One 06B-1 roller chain steers all four legs of a slope mower, and at six places a roller must lead it inward by the edges of its plates. Heights count from the chain's middle plane. The roller turns on a fixed 17 mm steel stud, between a 28 mm shoulder at -9.5 and a 24 mm washer at +12.5. A frame shelf lies at -11. Above, a belt idler of 108 mm turns with its underside at +10.5, open at its centre to 32 mm. The chain's connecting link measures 14.1 over its pins, with the extra length of its clip on top. Chain pull peaks at 1,560 N and wraps up to 121 degrees, at 0.06 m/s and only while steering. Dust and rain get in, and nobody greases it. 900 a year.

At 0.06 m/s the roller makes under 20 turns a minute, so a ball bearing would be wasted. I turn it from acetal bar and let it run straight on the stud, bore 17.15.

The worst load is 2 x 1,560 x sin 60.5 = 2.7 kN. Over a bore 21.6 long that is 7.4 MPa, which acetal takes at this speed without grease.

The groove is 14.7 wide, so the connecting link passes with its clip up. It sits slightly above the chain's middle, with flanges of 2.4 below and 1.5 above. The tread is 54 and the flanges 66.

The upper flange must stay under the idler, but the washer that stops the roller lies higher. A 25 mm boss therefore rises 3 mm above the flange, into the idler's open centre, and ends 0.2 under the washer. Tread and bore are cut in one chucking, so they run true.

The part in CadQuery (millimetres):

```python
"""Chain roller. It is drawn at its height in the machine: the chain's middle plane lies at z = 460."""

import cadquery as cq

CHAIN_Z, BELT_Z = 460, 480
ROLLER_TREAD_D = 54
ROLLER_BORE = 17.15
ROLLER_W, ROLLER_FLANGES_T = 18.6, (2.4, 1.5)  # lower and upper flange: the chain's connecting link, 14.1 over its pins, passes between them with its clip up
EDGE = 0.5

WASHERS = {8: (8.4, 16, 1.6), 12: (13, 24, 2.5), 16: (17, 30, 3)}
BEARINGS = {"6001": (12, 28, 8), "6002": (15, 32, 9), "6201": (12, 32, 10), "6202": (15, 35, 11), "6204": (20, 47, 14), "6901": (12, 24, 6), "32908": (40, 62, 15)}
IDLER_BEARING_Z = BELT_Z - BEARINGS["6201"][2] / 2
ROLLER_WASHER_Z = IDLER_BEARING_Z - WASHERS[12][2]


def make_chain_roller():
    low, high, rim = CHAIN_Z - ROLLER_W / 2, CHAIN_Z + ROLLER_W / 2, ROLLER_TREAD_D + 12
    roof = high - ROLLER_FLANGES_T[1]
    top = ROLLER_WASHER_Z - 0.2

    lower_flange = cq.Workplane("XY", origin=(0, 0, low)).circle(rim / 2).extrude(ROLLER_FLANGES_T[0]).edges("%CIRCLE").chamfer(EDGE)
    upper_flange = cq.Workplane("XY", origin=(0, 0, roof)).circle(rim / 2).extrude(ROLLER_FLANGES_T[1]).edges("%CIRCLE").chamfer(EDGE)
    hub = cq.Workplane("XY", origin=(0, 0, low)).circle(25 / 2).extrude(top - low).faces(">Z").edges().chamfer(EDGE)

    return (
        cq.Workplane("XY", origin=(0, 0, low))
        .circle(ROLLER_TREAD_D / 2)
        .extrude(ROLLER_W)
        .union(lower_flange)
        .union(upper_flange)
        .union(hub)
        .faces(">Z")
        .workplane()
        .hole(ROLLER_BORE)
        .edges(cq.selectors.RadiusNthSelector(0))
        .chamfer(EDGE)
    )


result = make_chain_roller()
```
